Roof of the drive compartment of a robot tool changer, IP54. Heights are from the mounting face, x from the changer's axis to the front.

- Sits on a deck at 38.45; compartment 50 mm wide, back at x = -78, rear corners R10.
- M3 threads in the deck at (-72, ±18.5) and (-42, ±21).
- Moving below it: a lever within y = ±17, top at 45.85, and a crank pin up to 46.4. A board stands up to 46.5.
- In front, a turning ring of radius 38.2 passes under it, top at 45.85; beyond stands a fixed rim of radius 34. Below the ring a fixed tower of radius 39 rises from the deck to 41, cut back to 38.2 at the felt pads, which lie on both.
- Seals: 2 mm foam on the deck, to be squeezed by a third; a 2 mm felt strip on the ring, and two felt pads 5 mm wide out to radius 42.
- A tool plate of radius 37.5 lands at 49.45. Behind it, height is free to 60.
- 400 a year.

The ceiling lies at 47.5, which leaves 1.1 mm over the crank pin and 1 mm over the board. In front the top is held at 48.9, below the tool plate; behind x = -38.5 it rises to a slight arch, 50.8 at the crown, so the roof there is up to 3.3 mm thick.

PA12, laser sintered, suits the many pockets on the underside and needs no tooling at 400 a year.

The rim leaves a 1.35 mm gap for the 2 mm foam. Pads beside the screws bear directly on the deck, so tightening cannot crush the seal further. The felt strip has a recess under the ceiling that brings it 0.35 mm into the ring's top, and the pads have pockets at the sides.

The front edge follows the fixed rim with 0.25 mm of play; round the ring it is 0.5 mm. One of the four screws sits 4 mm deeper than the others.

The model, in CadQuery:

```python
"""Lid."""

from math import copysign
import cadquery as cq

FACE_Z = 49.45  # coupling face
DECK_Z = FACE_Z - 11  # seam under lid and collar
GAP = 0.25  # play round the sintered covers


def both_sides(*points):
    return [(x, side * y) for x, y in points for side in (-1, 1)]


TOWER_R = 39
BOX_END, BOX_W, BOX_R = -78, 50, 10  # drive compartment
WELL_END = -75
BAY_W = 43
BAY_R = 4
LIP = 1.2
GASKET_GAP = 1.35
M3_CLEAR = 3.4
RIM_D = 68
CUP_DEPTH = 12
BALL_Z = FACE_Z - CUP_DEPTH / 2
RING_R = 38.2
RING_T = 4.8
RING_PLAY = 0.05
RING_Z = BALL_Z - RING_T / 2
TOWER_Z = RING_Z - RING_PLAY
LID_TOP, LID_CROWN, LID_EDGE, LID_STEP = 50.8, 0.9, 4, -38.5
COLLAR_R = 41
COLLAR_TOP = FACE_Z - 0.55
COLLAR_WALL = 1.4
CEILING_Z = COLLAR_TOP - COLLAR_WALL
LID_PLAY, LEVER_WINDOW = 0.5, 34  # where the cam ring passes under the lid
WIPER_W = 47
WIPER_T = 2
WIPER_BITE = 0.5
PAD_R = 42
PAD_W = 5
TAB_END = -41
TAB_Y = 27.5
LID_SCREWS = both_sides((-72, 18.5), (-42, 21))
LID_SEAT, LID_DEEP_SEAT = 46.8, 42.8  # the first lid screw lies deep in its hole


def level(z):
    return cq.Workplane("XY", origin=(0, 0, z))


def span(x0, x1, width, radius):
    """A rounded block from x0 to x1, between the seam and the ceiling."""
    return (
        level(DECK_Z)
        .center((x0 + x1) / 2, 0)
        .rect(x1 - x0, width)
        .extrude(CEILING_Z - DECK_Z)
        .edges("|Z")
        .fillet(radius)
    )


def drilled(body, points, diameter, depth):
    return body.cut(level(LID_TOP).pushPoints(points).circle(diameter / 2).extrude(-depth))


def box_block(height, inset=0):
    return (
        level(DECK_Z)
        .center((BOX_END + inset) / 2, 0)
        .rect(-BOX_END - inset, BOX_W - 2 * inset)
        .extrude(height)
        .edges("|Z and <X")
        .fillet(BOX_R - inset)
    )


def lid_room():
    height = CEILING_Z - DECK_Z
    room = span(WELL_END, LID_SCREWS[-1][0], BAY_W, BAY_R)
    room = room.union(span(WELL_END, 0, LEVER_WINDOW, BAY_R))
    bosses = (
        level(DECK_Z)
        .pushPoints([(x, y * 1.1) for x, y in LID_SCREWS])
        .rect(8.5, 12)
        .extrude(height)
        .edges("|Z")
        .fillet(4)
    )
    return room.cut(bosses).cut(level(DECK_Z).circle(TOWER_R + LID_PLAY).extrude(height))


def half_ring(outer, inner, z0):
    """The rear part of a ring, as wide as the wiper, from z0 to the ceiling."""
    height = CEILING_Z - z0
    strip = level(z0).center(-PAD_R / 2, 0).rect(PAD_R, WIPER_W).extrude(height)
    return level(z0).circle(outer).circle(inner).extrude(height).intersect(strip)


def feet(screws):
    """Pads beside the screws, outside the seal, by which a cover bears on the body."""
    return (
        level(DECK_Z)
        .pushPoints([(x, y + copysign(4, y)) for x, y in screws])
        .rect(5, 8)
        .extrude(GASKET_GAP)
    )


# crowned lid
edge = LID_TOP - LID_CROWN
lid = (
    cq.Workplane("YZ")
    .moveTo(-TAB_Y, edge)
    .threePointArc((0, LID_TOP), (TAB_Y, edge))
    .lineTo(TAB_Y, DECK_Z)
    .lineTo(-TAB_Y, DECK_Z)
    .close()
    .extrude(BOX_END - 1)
    .intersect(box_block(LID_TOP + 1 - DECK_Z))
)
lid = lid.faces(">Z").edges("not >X").fillet(LID_EDGE)

# sloping step down to the collar
step = (
    cq.Workplane("XZ")
    .polyline([
        (LID_STEP - 10, COLLAR_TOP + 10),
        (LID_STEP + 40, COLLAR_TOP - 40),
        (LID_STEP + 40, COLLAR_TOP + 10),
    ])
    .close()
    .extrude(BOX_W, both=True)
)
collar = level(DECK_Z).center(TAB_END / 2, 0).rect(-TAB_END, BOX_W).extrude(COLLAR_TOP - DECK_Z)
lid = lid.cut(step).union(collar)

# room for the tower, the cam ring with its lever, and the rim
for radius, top in ((TOWER_R, TOWER_Z), (RING_R, RING_Z + RING_T)):
    lid = lid.cut(level(0).circle(radius + LID_PLAY).extrude(top + LID_PLAY))
lid = lid.cut(level(0).rect(2 * COLLAR_R, LEVER_WINDOW).extrude(RING_Z + RING_T + LID_PLAY))
lid = lid.cut(level(0).circle(RIM_D / 2 + GAP).extrude(LID_TOP))
lid = lid.cut(lid_room())

# wiper and its pads
pads = half_ring(PAD_R, RING_R - WIPER_BITE, DECK_Z).cut(
    level(DECK_Z).rect(3 * PAD_R, WIPER_W - 2 * PAD_W).extrude(CEILING_Z - DECK_Z)
)
lid = lid.cut(pads)
lid = lid.cut(half_ring(RING_R, RIM_D / 2 - WIPER_BITE, CEILING_Z - WIPER_T))

# gasket
lid = lid.cut(box_block(GASKET_GAP, LIP).cut(feet(LID_SCREWS)))

# screws
lid = drilled(lid, LID_SCREWS, M3_CLEAR, LID_TOP - DECK_Z)
lid = drilled(lid, LID_SCREWS, 6, LID_TOP - LID_SEAT)
lid = drilled(lid, LID_SCREWS[:1], 6, LID_TOP - LID_DEEP_SEAT)

result = lid
```
